- The lift and reach handwheels of a wood feeder are one phenolic moulding. This piece sits in the moulding and anchors the crank grip's screw.
- Datum: the flat face of the wheel's boss, 64 mm from the wheel's axis.
- The moulding leaves room for 20 mm diameter and 23 mm depth below that face.
- Screw: M6 thread 11 mm long, then an 8 mm ground shoulder 50 mm long. The shoulder must stand 40 mm out of the boss face so that the grip turns freely.
- Load: a hand push of up to 150 N, 35 mm above the face, from any side. The piece must neither turn nor pull out.
- One of the two wheels gets no grip.
- 2,400 a year, dry workshop.

The push makes a moment of 150 x 35 = 5.3 Nm. An M6 thread alone should not take that, so the shoulder goes into an 8 mm reamed pocket. The pocket is 10 mm deep, because 50 mm of shoulder less the 40 mm that must stand out leaves 10. The screw tightens against its floor, and the pocket's wall takes the side load.

Below it, 12 mm of M6 thread takes the screw's 11 mm. It runs right through, so a pin in the mould can carry the piece from below.

The outside is 14 mm, which leaves a 3 mm steel wall round the pocket and about 3 mm of phenolic round the insert. It is 22 mm long and knurled, so that the moulding grips it against turning and pulling.

Free-cutting steel suits this: turning, knurling, tapping and reaming all happen in one chucking from bar.

The model, in FreeCAD:

```python
"""Grip insert. z is its own axis, 64 mm from the wheel's; the boss's face is at z = 51, and the piece reaches down from there to z = 29."""

import FreeCAD as App
import Part
from FreeCAD import Vector

EDGE = 0.5
RIM_Z = (30, 51)
GRIP_SCREW = (8, 50, 6)
GRIP_INSERT, GRIP_SINK = (14, 29, RIM_Z[1]), 10  # steel insert in the wheel; how deep the screw's shoulder sits in it

d, z0, z1 = GRIP_INSERT

# knurled
body = Part.makeCylinder(d / 2, z1 - z0, Vector(0, 0, z0))
body = body.makeChamfer(EDGE, [e for e in body.Edges if isinstance(e.Curve, Part.Circle)])
body = body.cut(Part.makeCylinder(GRIP_SCREW[2] / 2, z1 - z0, Vector(0, 0, z0)))

# seat of the screw's shoulder, with a lead-in chamfer
shoulder = GRIP_SCREW[0] / 2
body = body.cut(Part.makeCylinder(shoulder, GRIP_SINK, Vector(0, 0, z1 - GRIP_SINK)))
body = body.cut(Part.makeCone(shoulder, shoulder + EDGE, EDGE, Vector(0, 0, z1 - EDGE)))

result = body.removeSplitter()
Part.show(result)
```
